The propeller of a toy quadcopter is turned and carried by this gear, 3.5 times slower than its motor. Heights are from the upper bush's top face, on which it rests: a knurled 1.8 mm steel shaft reaches 6.4 mm up; the nylon pinion, 7.23 mm away, has 8 teeth of module 0.4 at 20°, shifted by +0.3 module, 4.2 mm over its tips, from 0 to 3.5 mm up; the propeller rests at 13.8 mm, with a socket below that, 3.6 mm deep and 3.92 mm across with flats 3.12 mm apart, and a 1.4 mm screw reaches 4.9 mm down from that level. The body leaves a round opening of 13.2 mm, the torque is 3.5 mN·m, or 11 mN·m when the propeller is blocked, the lift 0.3 N, and 1,200,000 gears are needed a year.

Gear, stem and propeller drive are one acetal moulding, which leaves no joint between teeth and spigot. Teeth and shaft bore lie in the same half of the tool, so they run true to each other.

The 28 teeth are shifted by -0.3 module to suit the pinion, and their tips are cut to 0.8 module. That gives 11.84 mm over the tips, 0.7 mm clear of the body all round. The toothed disc is 1.6 mm thick and stands on a 1.3 mm boss, so only the boss rubs on the bush.

A stem of about 5.6 mm lifts the propeller. It ends in a spigot 3.8 mm across with flats 3 mm apart, which carry the torque and spare the screw. The hub is cored from both ends, with a 1.76 mm shaft bore and a 1.1 mm pilot hole, and 1.3 mm of plastic stays between them. The gate's scar is sunk in a 0.3 mm notch, so the propeller sits flat.

The part in FreeCAD (millimetres):

```python
"""Main gear. The upper bush's top face, on which it rests, lies at z = 25 (GEAR_SEAT), not at z = 0."""

import FreeCAD as App
import Part
from FreeCAD import Vector
from math import acos, cos, pi, radians, sin, sqrt, tan

DRAFT = 1.5
PILOT_D = 1.1
MODULE = 0.4
GEAR_TEETH = 28
SHIFT = 0.3
BACKLASH = 0.08
GEAR_ADDENDUM = 0.8
MOTOR_FACE = 23.5
CARRIER_TOP = MOTOR_FACE + 1
TUBE_BOTTOM = 17.6
GEAR_GRIP = 0.04  # interference before knurling; the crests cut their own grooves
FLANGE_T = 0.5
SHAFT_LONG = 14.5
END_PLAY = 0.2
KNURL_D = 1.8
SHAFT_Z = TUBE_BOTTOM - FLANGE_T - END_PLAY
GEAR_BORE_TOP = SHAFT_Z + SHAFT_LONG + 0.5  # the shaft stays clear of the bore's floor
GEAR_SEAT, GEAR_Z, GEAR_T, GEAR_BOSS_D = CARRIER_TOP + FLANGE_T, 26.3, 1.6, 4.4
GEAR_PILOT_DEEP, GATE_NOTCH_W, GATE_NOTCH_DEEP = 5.6, 1, 0.3  # the gate's scar lies in a notch, under the propeller's seat
STEM_D, STEM_TOP = 5.5, 35
SPIGOT_D = 3.8
SPIGOT_FLATS = 3
SPIGOT_TOP = 38.8


def socket_outline(z, play):
    """A circle with two flats, at height z."""
    r, flat = SPIGOT_D / 2 + play, SPIGOT_FLATS / 2 + play
    x = sqrt(r**2 - flat**2)
    a, b = Vector(-x, -flat, z), Vector(x, -flat, z)
    c, d = Vector(x, flat, z), Vector(-x, flat, z)
    return Part.Wire([
        Part.LineSegment(a, b).toShape(),
        Part.Arc(b, Vector(r, 0, z), c).toShape(),
        Part.LineSegment(c, d).toShape(),
        Part.Arc(d, Vector(-r, 0, z), a).toShape(),
    ])


def teeth(z, count, shift, addendum):
    """An involute outline of 20 degrees at height z, with a tooth on +x."""
    pitch = MODULE * count / 2
    base, tip, root = pitch * cos(radians(20)), pitch + MODULE * addendum, pitch - MODULE * (1.25 - shift)

    def involute(r):
        return tan(acos(min(base / r, 1))) - acos(min(base / r, 1))

    def half(r):
        return (MODULE * (pi / 2 + 2 * shift * tan(radians(20))) - BACKLASH / 2) / (2 * pitch) + involute(pitch) - involute(r)

    def at(r, side, n):
        angle = 2 * pi * n / count + side * half(r)
        return Vector(r * cos(angle), r * sin(angle), z)

    def flank(points):
        curve = Part.BSplineCurve()
        curve.interpolate(points)
        return curve.toShape()

    start = max(base, root)
    radii = [root, *(start + (tip - start) * k for k in (0.15, 0.4, 0.7, 1))]
    edges = []
    for k in range(count):
        edges += [
            flank([at(r, -1, k) for r in radii]),
            Part.LineSegment(at(tip, -1, k), at(tip, 1, k)).toShape(),
            flank([at(r, 1, k) for r in reversed(radii)]),
            Part.LineSegment(at(root, 1, k), at(root, -1, (k + 1) % count)).toShape(),
        ]
    return Part.Wire(edges)


gear = Part.Face(teeth(GEAR_Z, GEAR_TEETH, -SHIFT, GEAR_ADDENDUM)).extrude(Vector(0, 0, GEAR_T))

# boss and stem
boss_r, stem_r = GEAR_BOSS_D / 2, (STEM_D + 0.2) / 2
boss = Part.makeCone(
    boss_r - (GEAR_Z - GEAR_SEAT) * tan(radians(DRAFT)), boss_r, GEAR_Z - GEAR_SEAT, Vector(0, 0, GEAR_SEAT)
)
stem = Part.makeCone(
    stem_r, stem_r - (STEM_TOP - GEAR_Z) * tan(radians(0.7)), STEM_TOP - GEAR_Z, Vector(0, 0, GEAR_Z)
)

# spigot, wider at its foot
flare = (SPIGOT_TOP - STEM_TOP) * tan(radians(0.6))
spigot = Part.makeLoft([socket_outline(STEM_TOP, flare), socket_outline(SPIGOT_TOP, 0)], True, True)

bore = Part.makeCylinder((KNURL_D - GEAR_GRIP) / 2, GEAR_BORE_TOP - GEAR_SEAT, Vector(0, 0, GEAR_SEAT))
pilot = Part.makeCylinder(PILOT_D / 2, GEAR_PILOT_DEEP, Vector(0, 0, SPIGOT_TOP - GEAR_PILOT_DEEP))
notch = Part.makeBox(
    SPIGOT_D, GATE_NOTCH_W, GATE_NOTCH_DEEP, Vector(0, -GATE_NOTCH_W / 2, SPIGOT_TOP - GATE_NOTCH_DEEP)
)

result = gear.multiFuse([boss, stem, spigot]).cut(bore).cut(pilot).cut(notch).removeSplitter()
Part.show(result)
```
